At the tail of a drone's body, one cross-wall carries the pusher motor and passes its load into the structure. Take x from the centre line and z from the chord plane. Two plywood longerons, 3 mm thick and centred at x = ±77.5, end in tabs 12 mm high at z = -12. Thin ABS shells surround the wall above and below, and the lower one has a rounded corner here. Four M3 screws from the motor mount arrive at x = ±17.7, z = -24 ± 17.7. Three 3.6 mm motor leads, stacked, pass at x = 31, z = -24, and cooling air passes at x = -31. Motor and propeller weigh 0.3 kg, centred 55 mm behind, and a landing stops them at 45 g. One per aircraft makes 100 a year.

The landing decides the thickness. It puts 0.3 × 9.81 × 45 = 132 N at 55 mm, or 7.3 N m. Over screws 35.4 mm apart, that pulls about 103 N on each of two screws. Plywood of 4 mm gives pronged tee nuts enough depth to hold, and it bonds well to the longerons and shells. The laser cuts the outline and every hole in one pass.

Two slots of 3.15 x 12.15 mm take the longerons' tabs. The longerons alone would leave the wall free to rock, so its upper and lower edges also follow the shells and are bonded to them. The edges are cut square, so only the rear face comes within a glue line of the shells. Toward the front face the shells slope away, the upper one by about 2.4 mm at most, and thickened epoxy must fill that wedge. The lower edge is drawn from the rounded corner itself. A straight-run outline would not fit there.

The wall is 172 mm wide, which leaves about 7 mm of wood outside each slot. The tee nuts sit in 4.3 mm holes. Two 14 mm holes pass the stacked leads and the air.

CAD program (build123d, mm):

```python
"""Firewall, drawn flat: x from the centre line, y up from the chord plane (the brief's z), z aft from its front face.

In the functions that shape the shells, y runs forward along the body and z up; there the wall's rear face lies at y = -6.
"""

import functools
import math
from bisect import bisect
from build123d import *

SEAM_X = 203
KINK_X = 505
TIP_X = 1000
BODY_WALL = 1.3
WING_WALL = 0.8
BOND = 0.12
DRAFT = math.tan(math.radians(4))
RUN, SKIRT = 60, 4  # the straight run that ends each section; how far a room reaches past the chord plane
TOP, UNDER = 1, -1
ROW_STEP = 29
BODY_ROWS = [
    (750, -19, (142, 116, 126, 56, 24), (150, 122, 104, 66, 60)),
    (738, -18, (140, 115, 126, 54, 21), (148, 120, 102, 65, 59)),
    (702, -16, (130, 112, 124, 45, 7), (138, 112, 94, 56, 45)),
    (638, -12, (116, 104, 112, 36, 3), (118, 94, 76, 41, 27)),
    (576, -8, (100, 90, 82, 27, 2), (94, 70, 56, 26, 12)),
    (522, -4, (86, 75, 54, 18, 1.6), (72, 48, 40, 14, 4)),
    (474, -1, (77, 65, 38, 10.5, 1.6), (61, 40, 31, 7.5, 1.6)),
    (453, 3, (73, 61, 33, 6.5, 1.6), (59, 39, 29, 5, 1.6)),
]
WING_ROWS = {
    SEAM_X: BODY_ROWS[-1],
    KINK_X: (283, -46, (52, 44, 24, 6.5, 1.6), (40, 26, 20, 5, 1.6)),
    TIP_X: (-4, -191, (27, 21, 14, 6.5, 1.6), (20, 13, 10, 5, 1.6)),
}
PLY, FIREWALL_PLY, SLOT_PLAY = 3, 4, 0.15
FIREWALL_Y, FIREWALL_HALF, LONGERON_X = -6, 86, 76
END_TAB = 12
MOTOR_Z = -24
MOUNT_RADIUS = 25
MOUNT_HOLES = [(sx * MOUNT_RADIUS / math.sqrt(2), sz * MOUNT_RADIUS / math.sqrt(2)) for sx in (-1, 1) for sz in (-1, 1)]
AIR_HOLE_X = 31
AIR_HOLE = 14


def flat_row(row, side):
    return (row[0], row[1], *row[2 if side == TOP else 3])


def body_row(x, side):
    """The body's row at x, on a cubic B-spline across the span."""
    rows = [flat_row(r, side) for r in BODY_ROWS]
    for _ in range(3):
        rows.append(tuple(2 * b - a for a, b in zip(*rows[-2:])))
    k, t = divmod(abs(x) / ROW_STEP, 1)
    weights = ((1 - t) ** 3, 3 * t**3 - 6 * t * t + 4, -3 * t**3 + 3 * t * t + 3 * t + 1, t**3)
    return [sum(w * rows[abs(int(k) + j - 1)][i] for j, w in enumerate(weights)) / 6 for i in range(7)]


def row_point(row, s, run=RUN):
    """(y, height) on a row: s runs from 0 at the leading edge to 1 where the straight run begins, and to 2 at the tail."""
    lead, trail, a0, a1, a2, shoulder, tail = row
    if s > 1:
        return trail + run * (2 - s), tail + (shoulder - tail) * (2 - s)
    chord, u = lead - trail - run, s * s
    a3 = shoulder + (shoulder / 2 + chord * (shoulder - tail) / run) / 4
    z = s * sum(math.comb(4, i) * a * u**i * (1 - u) ** (4 - i) for i, a in enumerate((a0, a1, a2, a3, shoulder)))
    return lead - chord * u - DRAFT * z * (1 - u) ** 4, z


def skin_point(x, s, side, wing):
    """(y, height) of the outer skin. The panels are ruled between their rows."""
    if not wing:
        return row_point(body_row(x, side), s)
    x0, x1 = (SEAM_X, KINK_X) if x <= KINK_X else (KINK_X, TIP_X)
    inner, outer = (row_point(flat_row(WING_ROWS[k], side), s) for k in (x0, x1))
    return tuple(p + (q - p) * (x - x0) / (x1 - x0) for p, q in zip(inner, outer))


def inset_point(x, s, side, wing, inset):
    """The same point, moved within its section to lie inset under the skin."""
    here = Vector(x, *skin_point(x, s, side, wing))
    along = Vector(x, *skin_point(x, s + 1e-4, side, wing)) - here
    across = Vector(x + 0.01, *skin_point(x + 0.01, s, side, wing)) - here
    normal = along.normalized().cross(across.normalized()).normalized()
    reach = inset / (normal.Y**2 + normal.Z**2)
    return here.Y - normal.Y * reach, here.Z - normal.Z * reach


def half_section(x, side, wing, inset):
    """The outline of one half at x: nose curve, straight run, rounded corner and drafted tail wall."""
    def at(*points):
        return [Vector(x, p.X, side * p.Y) for p in points]

    count = 16
    curve = [Vector(inset_point(x, (k / count) ** 1.25, side, wing, inset)) for k in range(count + 1)]
    trail, tail = skin_point(x, 2, side, wing)
    floor = -SKIRT if inset else 0
    shoulder, end = curve[-1], Vector(inset_point(x, 2, side, wing, inset))
    corner = end + (shoulder - end) * ((trail + inset + DRAFT * tail - end.X) / (shoulder.X - end.X))
    foot = Vector(trail + inset + DRAFT * floor, floor)
    radius = 14 * tail / (tail + 26 + 5 * inset)
    start, stop = (corner + (p - corner).normalized() * radius for p in (shoulder, foot))
    rim = [stop, foot, *([Vector(curve[0].X + DRAFT * SKIRT, floor)] if inset else []), curve[0]]
    return Wire([
        Edge.make_spline(at(*curve), parameters=list(range(count + 1))),
        Edge.make_line(*at(shoulder, start)),
        Edge.make_bezier(*at(start, corner, stop)),
        *(Edge.make_line(*at(a, b)) for a, b in zip(rim, rim[1:])),
    ])


@functools.cache
def skin_curve(x, side, inset):
    return sorted(inset_point(x, s, side, x > SEAM_X, inset) for s in [k / 120 for k in range(121)] + [2])


def skin_z(x, y, side=TOP, inset=0.0):
    """The z of the skin, or of a surface inset under it, over (x, y)."""
    curve = skin_curve(abs(x), side, inset)
    k = min(max(bisect(curve, (y,)), 1), len(curve) - 1)
    (y0, z0), (y1, z1) = curve[k - 1], curve[k]
    return side * max(z0 + (z1 - z0) * (y - y0) / (y1 - y0), 0)


@functools.cache
def body_form(side, inset=0.0):
    """One half of the centre body as a solid. With inset, the room under its skin, which runs past the seams."""
    count = 15 if inset else 14
    return Solid.make_loft([half_section(k * ROW_STEP / 2, side, False, inset) for k in range(-count, count + 1)])


def room_z(places, side):
    """How far a square-cut frame edge may reach toward the skin over these places."""
    return side * min(side * skin_z(x, y, side, (WING_WALL if abs(x) > SEAM_X else BODY_WALL) + BOND) for x, y in places)


def frame_face(stations, places):
    """A frame's outline between the two skins; places(u) gives the (x, y) of its two faces at station u."""
    top, under = ([Vector(u, room_z(places(u), side)) for u in stations] for side in (TOP, UNDER))
    return Face(Wire([Edge.make_spline(top), Edge.make_line(top[-1], under[-1]), Edge.make_spline(under[::-1]), Edge.make_line(under[0], top[0])]))


def steps(start, end, count, crowd=1.0):
    """Stations from start to end; with crowd over 1 they lie closer toward the end."""
    return [end - (end - start) * (1 - k / count) ** crowd for k in range(count + 1)]


def bulkhead_face(y, half, thickness=PLY):
    """The outline of a bulkhead from y to y + thickness, as (x, z)."""
    return frame_face(steps(-half, half, 48), lambda x: [(x, y), (x, y + thickness)])


SLOT = PLY + SLOT_PLAY
LONGERON_MIDDLE = LONGERON_X + PLY / 2
FIREWALL_TAB_Z = -12

rear = Plane.XZ.offset(-FIREWALL_Y)
belly = rear.to_local_coords(section(body_form(UNDER, BODY_WALL + BOND), rear).face())
with BuildPart() as part:
    with BuildSketch():
        add(bulkhead_face(FIREWALL_Y, FIREWALL_HALF, FIREWALL_PLY))
        split(bisect_by=Plane.ZX)
        add(belly)  # the lower edge follows the tail's rounded corner, a glue line inside it
        Rectangle(2 * FIREWALL_HALF, 200, mode=Mode.INTERSECT)
        with Locations((0, FIREWALL_TAB_Z)):
            with GridLocations(2 * LONGERON_MIDDLE, 1, 2, 1):
                Rectangle(SLOT, END_TAB + SLOT_PLAY, mode=Mode.SUBTRACT)
        with Locations((0, MOTOR_Z)):
            with Locations(*MOUNT_HOLES):
                Circle(4.3 / 2, mode=Mode.SUBTRACT)
            with GridLocations(2 * AIR_HOLE_X, 1, 2, 1):
                Circle(AIR_HOLE / 2, mode=Mode.SUBTRACT)
    extrude(amount=FIREWALL_PLY)

result = part.part
```
